A warehouse robot carries each driven wheel and one front caster on a rocker. This part is the rocker's backbone; 3,000 a year, for left and right sides.

Measured from the wheel's axis:
- Wheel reducer: 110 mm pilot, eight M6 screws on a 132 mm circle, flange on the inboard face. The tyre begins 25.5 mm outboard of that face.
- Pivot hub: 40 mm spigot, 240 mm ahead and 2 mm lower.
- Caster beam: 15.9 mm plate, underside 5 mm above the axis, resting from 315 to 356 mm ahead. The caster stands 102 mm inboard.
- Stops on the frame: 10 mm feet, tops 25 mm below the axis, 122 mm behind and 340 mm ahead. They must limit the swing to 2 degrees each way.
- Load: 5.6 kN down at the pivot, carried as 1.9 kN by the wheel and 3.7 kN by the caster.

The outline has to join four interfaces in one plane, so I cut it from S355 plate by laser and mill only the reducer's seat. The plate is 19 mm thick, which leaves about 6 mm to the tyre.

Twist sets the thickness. The caster twists it with 3.7 kN x 0.11 m = 407 N m, about 70 MPa of shear in a section of 19 x 60 mm. In 10 mm plate it would be about 220 MPa, past yield. At the pivot the arm is 67 mm deep round a 40.3 mm hole, and 1.9 kN x 240 mm bends it to only about 40 MPa.

A 75 mm radius round the seat leaves 20 mm of ring for the M6 threads. The nose steps down to take the beam. The lower edge stands 12.8 mm over the rear stop and 3.7 mm over the front one, which gives 2 degrees at both. The seat is chamfered at both ends and all holes go through, so one piece serves either side.

CAD program (FreeCAD, mm):

```python
"""Rocker arm. Both faces are alike, so that it serves on either side."""

import math
import FreeCAD as App
import Part
from FreeCAD import Vector

WHEEL_D = 200
WHEEL_REDUCER = dict(flange=146, pilot=110, pcd=132, screws=8, body=96, length=45)
WHEEL_SEAT_D = WHEEL_REDUCER["pilot"] + 0.1  # milled seat for the reducer's h7 pilot
CASTER_H = 105
ARM_T = 19.05
ARM_R = 75
ARM_DEPTH = 68
ARM_STEP = 315
ARM_NOSE = 356
PIVOT_Y = 240
PIVOT_Z = 98
ROCK = 2
HUB_HOLE = 40.3
STOP_Y, STOP_SIZE = (-122, 340), (10, 15)  # steel feet on which the rockers stop
SEAT_Z = 60


def sin(degrees):
    return math.sin(math.radians(degrees))


def cos(degrees):
    return math.cos(math.radians(degrees))


def tan(degrees):
    return math.tan(math.radians(degrees))


def polar(radius, degrees):
    return radius * cos(degrees), radius * sin(degrees)


def circle_of(diameter, count, start=0):
    return [polar(diameter / 2, start + 360 * k / count) for k in range(count)]


def rounded_outline(points):
    """A face through corners (x, y, radius)."""
    corners = []  # (start, middle, end) of each arc, or a single point
    for i, (x, y, radius) in enumerate(points):
        corner = Vector(x, y, 0)
        if not radius:
            corners.append((corner,))
            continue
        before, after = points[i - 1], points[(i + 1) % len(points)]
        a = (Vector(before[0], before[1], 0) - corner).normalize()
        b = (Vector(after[0], after[1], 0) - corner).normalize()
        half = a.getAngle(b) / 2
        reach = radius / math.tan(half)
        middle = corner + (a + b).normalize() * (radius / math.sin(half) - radius)
        corners.append((corner + a * reach, middle, corner + b * reach))
    edges = []
    for i, corner in enumerate(corners):
        if len(corner) == 3:
            edges.append(Part.Arc(*corner).toShape())
        edges.append(Part.LineSegment(corner[-1], corners[(i + 1) % len(corners)][0]).toShape())
    return Part.Face(Part.Wire(edges))


def through_seat(diameter, depth, lead=0.5):
    """A bore under z = 0 with a lead-in chamfer at each end."""
    r = diameter / 2
    bore = Part.makeCylinder(r, depth - 2 * lead, Vector(0, 0, lead - depth))
    top = Part.makeCone(r, r + lead, lead, Vector(0, 0, -lead))
    bottom = Part.makeCone(r + lead, r, lead, Vector(0, 0, -depth))
    return bore.multiFuse([top, bottom])


REDUCER_HOLES = circle_of(WHEEL_REDUCER["pcd"], WHEEL_REDUCER["screws"], 180 / WHEEL_REDUCER["screws"])


def rocker_arm_outline():
    """Seen from the right, with the wheel's axis above the origin. The beam lies in the step of its nose."""
    land, low, high = SEAT_Z + STOP_SIZE[1], PIVOT_Z - ARM_DEPTH / 2, PIVOT_Z + ARM_DEPTH / 2
    tail, nose = (round(land + (abs(y - PIVOT_Y) + STOP_SIZE[0] / 2) * tan(ROCK), 1) for y in STOP_Y)
    return rounded_outline([
        (STOP_Y[0] - 12, tail, 4), (0, tail, 0), (20, 44, 0), (110, low + 4, 40), (PIVOT_Y + 35, low, 40), (ARM_STEP, nose, 40), (ARM_NOSE, nose, 4), (ARM_NOSE, CASTER_H, 0),
        (ARM_STEP, CASTER_H, 0), (ARM_STEP, high - 7, 3), (PIVOT_Y + 30, high, 60), (150, high, 60), (0, 165, 0), (STOP_Y[0] - 12, tail + 20, 8),
    ])


outline = rocker_arm_outline()
axle = Vector(0, WHEEL_D / 2, 0)
arm = outline.extrude(Vector(0, 0, ARM_T))
arm = arm.fuse(Part.makeCylinder(ARM_R, ARM_T, axle)).removeSplitter()

arm = arm.cut(through_seat(WHEEL_SEAT_D, ARM_T).translated(axle + Vector(0, 0, ARM_T)))
for x, y in REDUCER_HOLES:
    arm = arm.cut(Part.makeCylinder(6 / 2, ARM_T + 2, axle + Vector(x, y, -1)))
arm = arm.cut(Part.makeCylinder(HUB_HOLE / 2, ARM_T + 2, Vector(PIVOT_Y, PIVOT_Z, -1)))

result = arm
Part.show(result)
```
